A small fork with a rope sheave swivels between two arms. Design the pivot that joins it to the bearing in each arm; one design serves top and bottom, 32 a year.

Measure from the arm's outer face. A ball bearing lies flush with it: bore 10, width 6, inner ring 13.8 mm outside, outer ring 22. The fork's end face is 9.8 mm in, with an M8 thread 10 mm deep on the same axis. At the bottom the fork sits 0.8 mm nearer, and the pivot may stand out by as much.

A 1.5 mm steel rope runs along the swivel axis, through the lower pivot. The pivot goes in from outside, after the bearing. If the winch stalls, the worst combination is 1,000 N along its axis and 440 N sideways at the bearing's middle. The sideways load turns with the fork. The hall is dusty.

The rope needs the axis, so this is a hollow shoulder screw with a 3.2 mm bore, turned from stainless 303.

The journal is 9.984 mm. A sliding fit is enough in the bearing, because the load turns with the pin and doesn't make the ring creep. The journal is 9.8 mm long and seats on the fork's end face. The 13 mm head covers the inner ring but stays inside its 13.8, clear of the outer ring. Flats 11 mm apart take a spanner.

Below the shoulder, a neck of 6.2 mm gives the M8 thread its run-out. It is the weakest section. In a stall it bends, at its inner end where the thread takes hold, to 440 × 8.8 / 21.7 = 178 MPa and pulls to 1,000 / 22 = 45 MPa, together about 223 MPa, without counting the support of the seated shoulder. Annealed 303 may yield from 190 MPa, so the pin needs that support and must be screwed down to 3 N m, with medium threadlocker. The shoulder's rim, about 4.5 mm from the axis, then takes the bending and adds 440 × 6.8 / 4.5 = 665 N to the pull: 1,665 / 22 = 76 MPa, which the neck bears. The 3 N m clamp the shoulder with about 3,000 / (0.2 × 8) = 1,875 N, enough to keep it seated, and put 1,875 / 22 = 85 MPa on the neck, about 110 MPa with the twist. The 25 N m of a common M8 screw would ruin it. The thread is 8 mm long.

CAD program (CadQuery, mm):

```python
"""Swivel pin. A hollow shoulder screw, M8: the rope passes through it. The load turns with it, so it slides in its bearing"""

import cadquery as cq

SWIVEL_ARM = 8
SWIVEL_PLAY = 1.8
BEARINGS = {"626": (6, 19, 6, 10.2), "608": (8, 22, 7, 12.5), "6900": (10, 22, 6, 13.8), "6001": (12, 28, 8, 16.8)}  # bore, outside, width, inner ring


def half_section(*points):
    """The half section (radius, height) of a turned piece."""
    return cq.Workplane("XZ").polyline(points).close()


r, journal = BEARINGS["6900"][0] / 2 - 0.008, SWIVEL_ARM + SWIVEL_PLAY
pin = half_section((1.6, 4), (6, 4), (6.5, 3.5), (6.5, 0), (r, 0), (r, -journal), (3.1, -journal), (3.1, -journal - 2), (4, -journal - 2),
                   (4, -journal - 9), (3, -journal - 10), (1.6, -journal - 10)).revolve(360, (0, 0, 0), (0, 1, 0))

# spanner flats
flats = cq.Workplane("XY", origin=(0, 0, 4)).pushPoints([(0, 8.5), (0, -8.5)]).rect(14, 6).extrude(-3)

result = pin.cut(flats)
```
